Each leg of a 14.6 kg drone ends in a level skid, and this is the bar itself. Datum: the skid's middle, y along it. The leg's tee surrounds the middle from y = -14.5 to 14.5 with an 18.1 mm bore. It is bonded there, and a 3 mm cross pin at y = 0, tilted 21 degrees from level, keeps it from turning or sliding.

Rubber caps with a 17.2 mm bore push 19 mm onto each end. They meet the ground about 7.5 mm in from the bar's end, and the two contact points must be at least 500 mm apart for the aircraft to stand safely.

Worst case: a 3 g landing puts 220 N upward on one cap. Keep it light, because the leg is raised in flight. It sees wet grass and grit. We need 120 a year.

Bending at the edge of the tee decides wall and alloy. I cut the tube 532 mm long, which sets the cap contacts 517 mm apart. The load then acts 244 mm outside the tee: 220 N x 244 mm = 53.7 N m.

An 18 mm tube with a 1.5 mm wall has a section modulus of 296 mm³, so the stress is 181 MPa. In 6061-T6, yielding near 275, that leaves a factor of only 1.5. In 7075-T6, near 500, it is about 2.8, for almost the same weight. A 1 mm wall would raise the stress to about 250 MPa.

The work is a saw cut and one 3 mm hole through both walls at the middle. The hole lies inside the tee and only 21 degrees off the neutral line of the bending, where it costs little strength. Black anodising protects the tube from wet and grit. The ends stay plain for the caps.

The part in CadQuery (millimetres):

```python
"""Skid, drawn along z from one end: the brief's y = 0 lies at z = 266 here, and the pin's hole runs along this program's y."""

import cadquery as cq

CROSS_PIN_D = 3
SKID_D = 18
SKID_WALL = 1.5
SKID_L = 532

result = (
    cq.Workplane("XY")
    .circle(SKID_D / 2)
    .circle(SKID_D / 2 - SKID_WALL)
    .extrude(SKID_L)
    .cut(
        cq.Workplane("XZ", origin=(0, 0, SKID_L / 2))
        .circle(CROSS_PIN_D / 2)
        .extrude(SKID_D, both=True)
    )
)
```
